Design the wheel that meters dry powder from a hopper into an air duct: at 60 rpm it must pass 500 cm3 a minute, and when it stops it must shut the way through. It runs in a bore of 32.4 mm diameter and 29.8 mm length, on a 6 mm shaft with a 2 mm cross pin, 16 mm long, at mid-length. The inlet above is 29 mm long, 14 mm wide at its ends and up to 26 mm in the middle; the outlet below is 29 x 18 mm. The drive can reach 1.7 N m if a grain jams. Each aircraft has two feeders, which makes 240 wheels a year.

At 60 rpm, 500 cm3 a minute means 8.3 cm3 a turn. Six cells, 10 mm wide and 7 mm deep, give 9.9 cm3 in a wheel of 32 x 29 mm.

The lands between the cells do the sealing. Between inlet and outlet the bore's wall covers about 90 degrees on each side. A cell takes 36 degrees and a land 24, so with a 60 degree pitch one whole land always lies against the wall.

The wheel is acetal, which slides on metal without grease and doesn't soak up damp. It is turned, and the cells are milled with round floors that let powder fall out. It runs with 0.2 mm of clearance round it and 0.4 mm at each end.

The cross pin lies in line with two cells and ends 1 mm below their floors, so it doesn't stand in the powder's way. At 1.7 N m it presses on the acetal with about 15 MPa.

CAD program (build123d, mm):

```python
"""Feed wheel. Passes 10 cm3 a turn; at any angle a land shuts each side between inlet and outlet."""

from build123d import *

WHEEL_D = 32
WHEEL_L = 29
WHEEL_BORE = 6.03
CELL_D = 10
CELL_R = 14
CELL_COUNT = 6
CROSS_PIN = (2, 16)

with BuildPart() as wheel:
    with BuildSketch():
        Circle(WHEEL_D / 2)
        Circle(WHEEL_BORE / 2, mode=Mode.SUBTRACT)
        with PolarLocations(CELL_R + CELL_D / 2, CELL_COUNT):
            SlotCenterToCenter(CELL_D, CELL_D, mode=Mode.SUBTRACT)
    extrude(amount=WHEEL_L / 2, both=True)
    Cylinder(CROSS_PIN[0] / 2, WHEEL_D, rotation=(0, 90, 0), mode=Mode.SUBTRACT)

result = wheel.part
```
